Design the seat under the lift cylinder of a stacker truck. Datum: the cylinder's axis, and the level top edges of two upright steel plates that carry the seat. The plates are 10 mm thick with their inner faces 390 mm apart, centred on the axis. Their top edges run from 36 mm behind the axis to 20 mm ahead of it. A moving cross-piece passes 36 mm ahead. The carriage's chain plate, which reaches 125 mm to each side and is cut out round the cylinder, passes 22 mm ahead, and the carriage's sides pass 6 mm outside the plates. The cylinder's foot is 63 mm in diameter with an M10 thread, 24 mm deep, up its centre; it may stand up to 60 mm above the plates. It pushes down with 31 kN at the rated load and 37 kN at the relief valve's setting. A draw-wire encoder stands on the same seat, centred 163 mm to one side, with two M5 threads in its foot 44 mm apart along the seat. Indoors; 200 a year.

This is a short beam with a heavy load in the middle, and it has to fit between the plates' rear limit and the moving chain plate. A sawn 50 mm square bar of S355, 410 mm long, reaches the outer faces of both plates and is welded to them. It lies from 30 mm behind the axis to 20 mm ahead. That leaves 2 mm to the chain plate and 6 mm to the carriage's sides, so no weld may stand out of its front face where the chain plate passes, and those at its ends stay low.

At 37 kN over 400 mm between the plates' middles, the moment is 3.7 kN·m. The weakest section is at the 11 mm screw hole, where 39 mm of width is left: 228 MPa, against a yield of about 335 MPa at this thickness. A 40 mm bar would reach about 480 MPa and bend.

One M10 screw from below holds the cylinder. Two 5.5 mm holes, at 141 and 185 mm, take the encoder's screws from below as well.

CAD program (FreeCAD, mm):

```python
"""Saddle."""

import FreeCAD as App
import Part
from FreeCAD import Vector

RAM_X = -14
BAY_HALF, WALL_T = 195, 10
SADDLE = 50
SADDLE_FRONT = 6
ENCODER_Y = -163
ENCODER_SCREWS = 44
CLEAR = {3: 3.4, 4: 4.5, 5: 5.5, 6: 6.6, 8: 9, 10: 11, 12: 13.5, 16: 17}
Z = Vector(0, 0, 1)


def block(x, y, z):
    """A box between two values on each axis."""
    return Part.makeBox(x[1] - x[0], y[1] - y[0], z[1] - z[0], Vector(x[0], y[0], z[0]))


def holes(d, places, way, depth):
    return [Part.makeCylinder(d / 2, depth, Vector(*at), way) for at in places]


def about(half):
    return -half, half


saddle = block((SADDLE_FRONT - SADDLE - RAM_X, SADDLE_FRONT - RAM_X), about(BAY_HALF + WALL_T), (0, SADDLE))
saddle = saddle.cut(holes(CLEAR[10], [(0, 0, 0)], Z, SADDLE))
saddle = saddle.cut(holes(CLEAR[5], [(0, ENCODER_Y + y, 0) for y in about(ENCODER_SCREWS / 2)], Z, SADDLE))

result = saddle
Part.show(result)
```
